Two of these carry a tilting camera inside a patrol robot's head, one at each side, and I want the same part for both. That makes 200 a year.

The datum is the tilt axis at the bracket's inner face; the two inner faces are 76 apart. A mounting plate lies 79 below the axis, with M4 threads 18 outward and 28 to front and rear. On one side a gear motor bolts to the outer face, with a 10 mm boss on the axis and a body that hangs 71 below it. On the other sit an encoder and a plain bush 12 outside. Both units have M3 threads at 9 to front and rear, 8 above and 25 below the axis. The camera tilts from -20 (down) to +45 degrees (up). A 4 mm pin on its cradle, on the encoder's side, which is the robot's right, 15 below the axis when level, reaches 2 past the inner face and must stop it about 3 degrees beyond. The motor can push with 1.5 N m. It's dry in there.

An upright face and a foot: one bend in 2.5 mm aluminium 5052, laser cut, with the axis bore reamed to 12. That bore takes the bush on one side and clears the motor's boss on the other, so one part serves both.

The foot turns outward, under the motor, and is 74 wide for its two 4.5 holes. Its top lies 76.5 below the axis, so the motor's body clears it by more than 5. The upright narrows from 74 to 32 at the top, where only the bore and upper screws need metal. Four 3.4 holes match the motor and encoder.

The end stop is an arc slot of 15 radius, 4.6 wide, spanning 69 degrees: the 65 of travel and 2 at each end. The pin is 0.6 thinner than the slot, and runs on by 0.3, or 1.1 degrees, before it touches, so it stops the camera about 3 degrees beyond. With 3 at each end of the slot it would be about 4, one more than asked. At 1.5 N m the pin pushes with 100 N. On 4 x 2 mm of contact that is about 13 MPa, so the sheet itself can be the stop.

The part in CadQuery (millimetres):

```python
"""Tilt bracket. The tilt axis lies on x; the inner face on x = 0."""

import math

import cadquery as cq

CLEAR = {3: 3.4, 4: 4.5, 5: 5.5, 6: 6.6, 8: 9}  # clearance holes by thread
HEAD_PLATE_Z = 1302
HEAD_PLATE_T = 4
TILT_Z, YOKE_X, YOKE_T, YOKE_SCREW = 1385, 38, 2.5, (56, 28)
TILT_SCREWS = [(y, z) for y in (-9, 9) for z in (-25, 8)]
TILT_BUSH = 12
TILT_RANGE = (-20, 45)
TILT_STOP_R = 15
TILT_STOP_D = 4
TILT_OVERRUN = 2  # the pin's play in the slot adds 1.1 degrees
BEND_R = 2.5  # inner radius


def polar(radius, angle):
    """The point at an angle in degrees about the tilt axis."""
    return radius * math.cos(math.radians(angle)), radius * math.sin(math.radians(angle))


floor, foot = HEAD_PLATE_Z + HEAD_PLATE_T - TILT_Z, YOKE_SCREW[0] - YOKE_X
half_width = YOKE_SCREW[1] + 9

# bent sheet
bracket = (
    cq.Workplane("XZ")
    .polyline([
        (0, 18),
        (0, floor),
        (foot + 9, floor),
        (foot + 9, floor + YOKE_T),
        (YOKE_T, floor + YOKE_T),
        (YOKE_T, 18),
    ])
    .close()
    .extrude(half_width, both=True)
    .edges("|Y and <X and <Z")
    .fillet(BEND_R + YOKE_T)
    .edges(cq.selectors.NearestToPointSelector((YOKE_T, 0, floor + YOKE_T)))
    .fillet(BEND_R)
)

# tapered upright
upright = (
    cq.Workplane("YZ")
    .polyline([(half_width, -60), (16, 17), (-16, 17), (-half_width, -60)])
    .close()
    .extrude(YOKE_T)
    .edges("|X and >Z")
    .fillet(10)
)
bracket = bracket.cut(cq.Workplane("YZ").rect(100, 120).extrude(YOKE_T).cut(upright))

# slot for the stop pin
start = TILT_RANGE[0] - TILT_OVERRUN - 90
end = TILT_RANGE[1] + TILT_OVERRUN - 90
middle = (start + end) / 2
inner = TILT_STOP_R - (TILT_STOP_D + 0.6) / 2
outer = TILT_STOP_R + (TILT_STOP_D + 0.6) / 2
slot = (
    cq.Workplane("YZ")
    .moveTo(*polar(outer, start))
    .threePointArc(polar(outer, middle), polar(outer, end))
    .tangentArcPoint(polar(inner, end), relative=False)
    .threePointArc(polar(inner, middle), polar(inner, start))
    .tangentArcPoint(polar(outer, start), relative=False)
    .close()
    .extrude(YOKE_T)
)
bracket = bracket.cut(slot)

# bush and screw holes
bracket = (
    bracket
    .copyWorkplane(cq.Workplane("YZ"))
    .circle(TILT_BUSH / 2)
    .cutBlind(YOKE_T)
    .copyWorkplane(cq.Workplane("YZ"))
    .pushPoints(TILT_SCREWS)
    .circle(CLEAR[3] / 2)
    .cutBlind(YOKE_T)
    .copyWorkplane(cq.Workplane("XY", origin=(0, 0, floor)))
    .pushPoints([(foot, -YOKE_SCREW[1]), (foot, YOKE_SCREW[1])])
    .circle(CLEAR[4] / 2)
    .cutBlind(YOKE_T)
)

result = bracket
```
